A round light glows on each flank of a restaurant robot, and this is its cover: 300 a year. It fills a 110 mm hole in a gently curved, painted nylon shell 4.5 mm thick, is put in from inside, and must not be able to fall or be pulled outwards. An LED disc, 80 mm across and 6 mm thick, is held in its back, and the single diodes should not show. The face gets wiped daily with a damp cloth and may stand out of the shell by up to 10 mm.

Opal acrylic spreads the light of the diodes and polishes to a face that wipes clean. At 300 a year a turned disc avoids a mould.

A plug 109.7 across enters the 110 hole with 0.15 a side. Behind it a flange, 116 across and 3 thick, overlaps the shell by 3 all round, so the lens can't be drawn outwards. The flange is flat and the shell is curved; silicone fills the wedge between them and holds the lens.

The plug is 6 high, and the wall is 4.5. Its face is crowned by 3 more, and its edge is chamfered by 0.8. At the front and rear of the hole the wedge behind the shell is up to about 2 wide, so the shell's face lies 6.5 above the flange and the plug's edge stays about 0.5 below it. Silicone is wiped flush into the groove there, so that no dirt lodges in it. A small conical dimple marks the centre.

From the back, a seat 80.4 across and 6 deep takes the LED disc flush. The disc lies loose in it by 0.2 a side, so dabs of silicone hold it there. Between 3.5 and 6 of acrylic is left in front of it.

CAD program (build123d, mm):

```python
"""Side lens."""

from build123d import *

LENS_D = 110
LENS_FLANGE_D = 116
LENS_PLUG = 6
LENS_CROWN = 3
LENS_FLANGE = 3
LENS_DIMPLE = 5
LAMP_SEAT = 80.4
LENS_WALL = 3
LENS_PLAY = 0.15
LENS_EDGE = 0.8

with BuildPart() as lens:
    with BuildSketch(Plane.XZ):
        with BuildLine():
            plug, face, floor = LENS_D / 2 - LENS_PLAY, LENS_PLUG, LENS_PLUG - LENS_WALL
            Polyline((0, face + LENS_CROWN), (0, floor), (LAMP_SEAT / 2, floor), (LAMP_SEAT / 2, -LENS_FLANGE), (LENS_FLANGE_D / 2, -LENS_FLANGE),
                     (LENS_FLANGE_D / 2, 0), (plug, 0), (plug, face - LENS_EDGE), (plug - LENS_EDGE, face))
            TangentArc((0, face + LENS_CROWN), (plug - LENS_EDGE, face), tangent=(1, 0))
        make_face()
        point = face + LENS_CROWN - LENS_DIMPLE / 2
        Polygon((0, point), (LENS_DIMPLE, point + LENS_DIMPLE), (0, point + LENS_DIMPLE), align=None, mode=Mode.SUBTRACT)
    revolve()

result = lens.part
```
